- Keeps the upper rear ends of two scissor-lift links parallel and at a fixed distance.
- Links: 5 mm thick, inner faces 76 mm apart, each with a 6.05 mm hole on the rod's axis.
- Through each hole comes a shoulder screw with 11 mm of M6 thread. Its 8 mm shoulder seats on the link's outer face and carries the camera deck.
- Load: up to 350 N a side from the deck, acting 11 mm outside the middle of the link.
- With the lift folded, screw heads on the motor housing lie 8 mm ahead of the axis.
- Open to sewage spray and grit; 240 a year.

Plain bar is enough here. I take 12 mm bright 303, face it to 76 mm and tap both ends M6; the outside stays as delivered.

The screws reach 6 mm into the rod, and the threads are 9 mm deep, so the screws never bottom before they clamp the links.

The deck's load sits outside the links and tries to bend the rod: 350 N x 11 mm is 3,850 N mm. At the tapped ends, the weakest section, that gives 24 MPa. Strength would allow a thinner bar, but 12 mm leaves 3 mm of wall round the thread and a proper face for the link. It also keeps 2 mm to the screw heads on the motor housing.

The part in CadQuery (millimetres):

```python
"""Short tie rod."""

import math
import cadquery as cq

PITCH = {1.6: 0.35, 2: 0.4, 2.5: 0.45, 3: 0.5, 4: 0.7, 5: 0.8, 6: 1, 8: 1.25}  # ISO 261 coarse
DRILL_POINT = 140
INNER_LINK_X = 38
TIE_D = 12
TIE_THREAD = 9


def point_length(d, point=DRILL_POINT):
    return d / 2 / math.tan(math.radians(point / 2))


def tapped(m, depth):
    """A blind thread; its core hole runs two pitches deeper."""
    core, full = m - PITCH[m], depth + 2 * PITCH[m]
    return (
        cq.Workplane("XZ")
        .polyline([(0, 0), (m / 2, 0), (m / 2, -depth), (core / 2, -depth), (core / 2, -full), (0, -full - point_length(core))])
        .close()
        .revolve(360, (0, 0), (0, 1))
    )


half = INNER_LINK_X

thread = tapped(6, TIE_THREAD).translate((0, 0, half))

rod = (
    cq.Workplane("XY")
    .cylinder(2 * half, TIE_D / 2)
    .edges("%CIRCLE")
    .chamfer(0.3)
    .cut(thread)
    .cut(thread.mirror("XY"))
)

result = rod
```
